- Upright shaft that spins a wafer chuck at up to 3,000 rpm and carries vacuum (60 kPa below atmosphere) or nitrogen up to it. Rinse water may be sucked in.
- Heights are from the mounting plate's top.
- Two 6005 bearings (25 x 47 x 12 mm), undersides at -29 and 96 mm, with a loose sleeve between their inner rings. An M25 x 1.5 lock nut, 12 mm high, sits under the lower one. The shaft enters from above, through both bearings.
- Two lip seals for a 20 mm shaft, at -66 to -59 and -51 to -44 mm. The gas enters between them at -55 mm.
- Motor coupling: 14 mm bore, gripping from -85 to -71 mm, 10 N m at most.
- Chuck: 20 mm bore from 128 to 144 mm, then 16 mm up to its seat at 152 mm. It has an M5 set screw at 137 mm, and an O-ring 13 x 1.5 seals in the 16 mm bore.
- 80 a year.

This shaft must run true at 3,000 rpm and also be a gas pipe that sometimes carries water. Hence 316 stainless, turned, with the seal and bearing journals ground.

It is 237 mm long and thickens upward from 14 to 31 mm, so it can enter from above. The 31 mm shoulder rests on the upper bearing, and the lock nut clamps both inner rings and the sleeve against it. The bearing seats are 25.01 mm, a light press. Between them the shaft is relieved to 24 mm, so the upper ring slides freely over most of the way.

A 6 mm bore runs from the top down to -58 mm and stops there, closed toward the motor. A 4 mm cross hole meets it between the seals.

The seal journal is hard chromed. The lips rub at π x 0.020 x 3,000 / 60 = 3.1 m/s and want about 45 HRC; bare 316 has under 20 and can't be hardened by quenching, so they would wear grooves in it and leak. Hard chrome has over 60. The journal is ground to 19.9 mm, plated, and ground again to 20 mm, which leaves 0.05 mm of chrome all round. All the rest is masked: the thread, the bearing seats, the 14 mm end and the nose must keep their sizes to fit.

The upper seal passes the cross hole's mouths as it goes on from below, and sharp ones can nick its lip. So both are rounded by 0.5 mm and polished before the plating, then polished again after the last grinding, which can leave a faint edge. They reach from -57.5 to -52.5 mm, 1.5 mm clear of both seals.

The nose steps from 20 to 16 mm, so the O-ring passes the set screw's hole without touching it. A flat takes the screw's tip.

The 14 mm end is the thinnest section under torque: 16 x 10,000 / (π x 14³) = 19 MPa, low for 316.

The model, in build123d:

```python
"""Spindle. It goes in chilled, through warmed inner rings."""

from build123d import *

BACK = (0, 1, 0)
CUT = Mode.SUBTRACT


def span(size, middle=0):
    """The two ends of a size."""
    return middle - size / 2, middle + size / 2


PLAY = 0.05  # clearance of a sliding or located shaft
SERVO_SHAFT, SERVO_SHAFT_L = 14, 30
COUPLING_L = 44
COUPLING_HUB = 14
BEARING_BORE, BEARING_RING, BEARING_OD, BEARING_W = 25, 32, 47, 12
BEARING_ZS = (-29, 96)
LOCK_NUT_H = 12
LOCK_NUT_RELIEF = (22.7, 3)
RELIEF_ZS = (-14, 93)
RELIEF_DEPTH = 0.5
RELIEF_RAMP = 2
NOSE_LAND_D, NOSE_LAND_Z = 16, 144  # the nose steps down, so that its seal passes clear of the chuck's set screw hole
NOSE_GROOVE, NOSE_SEAL_Z = (13.6, 2), 148.5  # O-ring 13 x 1.5 under the chuck
SEAL_BORE = 20  # over 0.05 of hard chrome, ground
SEAL_ZS = (-66, -51)
PORT_Z = -55
PORT_ROUND = 0.5  # the upper seal's lip passes the port's mouths
MOUNT_Z = -131
SPINDLE_END = MOUNT_Z + SERVO_SHAFT_L + COUPLING_L - 2 * COUPLING_HUB
NOSE_D, NOSE_ZS, NOSE_FLAT, NOSE_SET_Z, SPINDLE_BORE = 20, (128, 152), 9, 137, 6


def facing(point, way, x_way=None):
    """A place at a point, with its z axis along a way."""
    return Location(Plane(origin=point, z_dir=way, x_dir=x_way))


def block(xs, ys, zs, radius=0, mode=Mode.ADD):
    """A pad or pocket between two x, two y and two z, with its upright corners rounded."""
    with BuildSketch(Plane.XY.offset(min(zs))) as plan:
        with Locations((sum(xs) / 2, sum(ys) / 2)):
            Rectangle(abs(xs[1] - xs[0]), abs(ys[1] - ys[0]))
        if radius:
            fillet(plan.vertices(), radius)
    extrude(plan.sketch, abs(zs[1] - zs[0]), mode=mode)


def boss(diameter, zs, spots=((0, 0),), mode=Mode.ADD):
    """Upright round bosses or bores between two z."""
    with Locations(*[(spot[0], spot[1], sum(zs) / 2) for spot in spots]):
        Cylinder(diameter / 2, abs(zs[1] - zs[0]), mode=mode)


def cross_boss(diameter, point, way, length, mode=Mode.ADD):
    """A round boss or bore from a point along any way."""
    with Locations(facing(point, way)):
        Cylinder(diameter / 2, length, align=(Align.CENTER, Align.CENTER, Align.MIN), mode=mode)


def turned(*profile, arc=360, mode=Mode.ADD):
    """A closed profile of (diameter, z), revolved about z."""
    with BuildSketch(Plane.XZ) as section:
        Polygon(*[(d / 2, z) for d, z in profile], align=None)
    revolve(section.sketch, Axis.Z, arc, mode=mode)


def stepped(z, *steps, bore=0):
    """A turned shaft or sleeve from z upward; each step is (diameter, z at its top)."""
    profile = [(bore, z)]
    for diameter, top in steps:
        profile += [(diameter, z), (diameter, top)]
        z = top
    turned(*profile, (bore, z))


def ring_groove(inner, outer, zs):
    turned((inner, zs[0]), (outer, zs[0]), (outer, zs[1]), (inner, zs[1]), mode=CUT)


def relief_line(seat, side):
    """Between the bearing seats, as (diameter, z): into the housing (side 1) or the shaft (side -1)."""
    (low, high), air, floor = RELIEF_ZS, seat - 2 * side * RELIEF_DEPTH, seat + 2 * side * RELIEF_DEPTH
    return [(air, low - RELIEF_RAMP), (floor, low + RELIEF_RAMP), (floor, high - RELIEF_RAMP), (air, high + RELIEF_RAMP)]


def spindle(stock):
    """stock: what is ground off the journals of the seals and bearings, a side."""
    (nose, top), (low, high), (relief, width) = NOSE_ZS, BEARING_ZS, LOCK_NUT_RELIEF
    with BuildPart() as shaft:
        journals = (SEAL_BORE + 2 * stock, low - LOCK_NUT_H), (BEARING_BORE, low), (BEARING_BORE + 0.01 + 2 * stock, high + BEARING_W)
        stepped(SPINDLE_END, (SERVO_SHAFT, SEAL_ZS[0] - 3), *journals, (BEARING_RING - 1, nose), (NOSE_D - PLAY, NOSE_LAND_Z), (NOSE_LAND_D - PLAY, top))
        for z in (SEAL_ZS[0] - 3, low - LOCK_NUT_H, NOSE_LAND_Z, top):
            chamfer(shaft.edges().filter_by(GeomType.CIRCLE).filter_by_position(Axis.Z, *span(1, z)).sort_by(SortBy.RADIUS)[-1], 1 + stock * (z < SEAL_ZS[0]))
        ring_groove(relief, BEARING_OD, (low - width, low))
        ring_groove(NOSE_GROOVE[0], BEARING_OD, span(NOSE_GROOVE[1], NOSE_SEAL_Z))
        block((NOSE_FLAT, NOSE_D), span(NOSE_D), span(10, NOSE_SET_Z), mode=CUT)
        boss(SPINDLE_BORE, (PORT_Z - 3, top), mode=CUT)
        cross_boss(4, (0, -SEAL_BORE, PORT_Z), BACK, 2 * SEAL_BORE, CUT)  # along y, clear of the revolved solid's seam, where a fillet can fail
        mouths = shaft.edges().filter_by(lambda edge: abs(edge.center().Y) > SEAL_BORE / 2 - 1 and abs(edge.center().Z - PORT_Z) < 4)
        fillet(mouths, PORT_ROUND)
    return shaft.part


with BuildPart() as shaft:
    add(spindle(0))
    turned(*relief_line(BEARING_BORE, -1), mode=CUT)

result = shaft.part
```
